This housing carries a 230 V panel timer with a 48 mm square bezel and must pass a 45 mm square cut-out; 20,000 are needed a year. From the front face's centre (y up, z rearward) it takes a dial 43.6 mm square and 1 mm thick, gated on its back at (0, 8), 3 mm lamps at (±16.3, -14.6), and potentiometers at (±10, -3.7) with 7 mm bushes, bodies 16 x 8 mm and 2.4 x 1.2 mm locating lugs 6.6 mm below their axes; an upright board 36 x 38.6 mm lies on the bodies' backs, and a 1.6 mm board 39.4 mm wide slides in behind it, underside at y = -16, its 15 mm wide nose pressing on the upright one. A plug base with a 40.6 x 40 mm spigot seats at z = 72.5; its four rigid hooks, at y = ±11 on the left and right, are 5.3 mm wide, reach x = ±21.25, have square backs at z = 69.3, and pull with 20 N each.

The hooks are rigid, so this part has to flex: I mould it in PC-ABS V0, with a long core for the inside and slides for the side walls. The body tapers from 44.2 to 43.2 mm, and the side walls thin from 2.2 mm in front (less in the corner recesses) to 1.1 mm at the open end. Each hook gets a 7.8 x 3 mm window, and a 2.2 mm slit from there to the end lets the wall spread. The 3.1 mm ears beside the slit hold the pull.

The front wall is 2.4 mm thick. The lug sockets stop 1 mm short of the dial's well, so no hole opens there. Chamfers of 0.5 mm lead bushes, lugs and lamps in.

Ribs 40 mm long guide the sliding board, with a 3.5 mm funnel at their mouth. Two more ribs, 8 mm high, back the upright board where the other's nose presses. Two opposite corners are recessed, and a shallow groove runs along the top.

The part in CadQuery (millimetres):

```python
"""Case."""

import cadquery as cq

DRAFT = 0.5
BEZEL, BEZEL_T, CORNER_R = 48, 4, 0.6
BODY_FRONT, BODY_REAR, CASE_L = 44.2, 43.2, 72.5
WELL, WELL_DEPTH = 44, 1.4
RECESS_FLOOR, RECESS_EDGE, RECESS_END = 42.4, 9.5, 28.8
GROOVE_W, GROOVE_DEPTH, GROOVE_START = 1.2, 0.3, 10
WINDOW_Y, WINDOW_H, WINDOW_L, EAR, SLIT = 11, 7.8, 3, 3.1, 2.2
MOUTH_W, MOUTH_H, MOUTH_R, FRONT_WALL = 41, 40.4, 1.2, 2.4
GUIDE_IN, GUIDE_T, GUIDE_SLOT, GUIDE_L = 18.5, 1.7, 1.6, 40
GUIDE_MOUTH, GUIDE_LEAD, REST_X, REST_T, LEAD_IN = 3.5, 4, 6.5, 1.2, 0.5
WALL_BACK = WELL_DEPTH + FRONT_WALL
KNOB_X, KNOB_Y = 10, -3.7
LAMP_X = 16.3
LAMP_Y = -14.6
LAMP_HOLE = 3.3
DIAL_GATE = (0, 8)
KNOBS = [(KNOB_X, KNOB_Y), (-KNOB_X, KNOB_Y)]  # off time, on time
LAMPS = [(LAMP_X, LAMP_Y), (-LAMP_X, LAMP_Y)]  # supply and relay
POT_H = 8
BUSH_HOLE = 7.4
LUG_Y, LUG_D, LUG_L = -6.6, 2.4, 1.2
BOARD_T = 1.6
RELAY_Y = -16
PITCH = 2.54
SLOT_Y = RELAY_Y + BOARD_T / 2
HEADER_Y = RELAY_Y + BOARD_T + PITCH / 2


def rounded(width, height, radius):
    """Rectangle with rounded corners."""
    return cq.Sketch().rect(width, height).vertices().fillet(radius)


def funnel(z, slot, mouth, length):
    """Section of the lead-in to a slot for the relay board, which opens at z; the slot lies toward z + length."""
    return (
        cq.Workplane("YZ")
        .polyline([
            (SLOT_Y - mouth / 2, z),
            (SLOT_Y + mouth / 2, z),
            (SLOT_Y + slot / 2, z + length),
            (SLOT_Y - slot / 2, z + length),
        ])
        .close()
    )


def make_guides():
    """The case's two pairs of ribs for the relay board, with a funnel at their mouth"""
    depth = MOUTH_W / 2 + 0.2 - GUIDE_IN
    ribs = (
        cq.Workplane(origin=(0, SLOT_Y, WALL_BACK))
        .rarray(2 * GUIDE_IN + depth, GUIDE_SLOT + GUIDE_T, 2, 2)
        .rect(depth, GUIDE_T)
        .extrude(GUIDE_L, taper=DRAFT)
    )
    mouth = funnel(WALL_BACK + GUIDE_L, GUIDE_SLOT, GUIDE_MOUTH, -GUIDE_LEAD)
    return ribs.cut(mouth.extrude(BEZEL / 2, both=True))


case = (
    cq.Workplane(origin=(0, 0, BEZEL_T))
    .placeSketch(rounded(BEZEL, BEZEL, CORNER_R))
    .extrude(-BEZEL_T, taper=DRAFT)
)
body = (
    cq.Workplane(origin=(0, 0, BEZEL_T))
    .placeSketch(
        rounded(BODY_FRONT, BODY_FRONT, CORNER_R),
        rounded(BODY_REAR, BODY_REAR, CORNER_R).moved(cq.Location(cq.Vector(0, 0, CASE_L - BEZEL_T))),
    )
    .loft(ruled=True)
)
case = case.union(body)

# Well for the dial
case = case.cut(cq.Workplane().placeSketch(rounded(WELL, WELL, CORNER_R / 2)).extrude(WELL_DEPTH))
case = case.cut(
    cq.Workplane(origin=(*DIAL_GATE, WELL_DEPTH)).circle(2.5).extrude(0.6)  # clears the dial's gate
)

# Recesses round two opposite corners
recess_mid = RECESS_EDGE + BEZEL / 2
recesses = (
    cq.Workplane(origin=(0, 0, BEZEL_T))
    .pushPoints([(recess_mid, recess_mid), (-recess_mid, -recess_mid)])
    .rect(BEZEL, BEZEL)
    .extrude(RECESS_END - BEZEL_T)
)
recess_core = (
    cq.Workplane(origin=(0, 0, BEZEL_T))
    .placeSketch(rounded(RECESS_FLOOR, RECESS_FLOOR, CORNER_R))
    .extrude(RECESS_END - BEZEL_T)
)
case = case.cut(recesses.cut(recess_core))

# Groove along the top, deepening toward the base
groove = (
    cq.Workplane("YZ")
    .polyline([
        (BODY_FRONT / 2, GROOVE_START),
        (BODY_FRONT / 2, CASE_L),
        (BODY_REAR / 2 - GROOVE_DEPTH, CASE_L),
    ])
    .close()
    .extrude(GROOVE_W / 2, both=True)
)
case = case.cut(groove)

# Room for the boards
room = (
    cq.Workplane(origin=(0, 0, CASE_L))
    .placeSketch(rounded(MOUTH_W, MOUTH_H, MOUTH_R))
    .extrude(WALL_BACK - CASE_L, taper=DRAFT)
    .faces("<Z")
    .edges()
    .fillet(0.5)
)
case = case.cut(room).union(make_guides())

# Rests for the timer board, in line with the relay board's nose
rest_y = (HEADER_Y - MOUTH_H / 2) / 2
rests = (
    cq.Workplane(origin=(0, 0, WALL_BACK))
    .pushPoints([(-REST_X, rest_y), (REST_X, rest_y)])
    .rect(REST_T, MOUTH_H / 2 + HEADER_Y)
    .extrude(POT_H, taper=DRAFT)
)
case = case.union(rests)

# Windows for the hooks, slit to the end so that the wall gives
windows = (
    cq.Workplane("YZ")
    .pushPoints([(y, CASE_L - EAR - WINDOW_L / 2) for y in (WINDOW_Y, -WINDOW_Y)])
    .rect(WINDOW_H, WINDOW_L)
    .extrude(BEZEL / 2, both=True)
)
slits = (
    cq.Workplane("YZ")
    .pushPoints([(y, CASE_L - EAR / 2) for y in (WINDOW_Y, -WINDOW_Y)])
    .rect(SLIT, EAR)
    .extrude(BEZEL / 2, both=True)
)
case = case.cut(windows).cut(slits)

case = case.cut(cq.Workplane().pushPoints(KNOBS).circle(BUSH_HOLE / 2).extrude(WALL_BACK))
case = case.cut(cq.Workplane().pushPoints(LAMPS).circle(LAMP_HOLE / 2).extrude(WALL_BACK))

# Sockets for the potentiometers' lugs, long toward the bush
sockets = (
    cq.Workplane(origin=(0, 0, WALL_BACK))
    .pushPoints([(x, y + LUG_Y) for x, y in KNOBS])
    .slot2D(LEAD_IN + LUG_D + 0.3, LUG_D + 0.3, 90)
    .extrude(-LUG_L - 0.2)
)
case = case.cut(sockets)

# Lead-ins that find the bushes, lugs and lamps
wall = max(
    (face for face in case.faces("|Z").vals() if abs(face.Center().z - WALL_BACK) < 0.01),
    key=lambda face: face.Area(),
)
case = case.newObject([edge for hole in wall.innerWires() for edge in hole.Edges()]).chamfer(LEAD_IN)

result = case
```
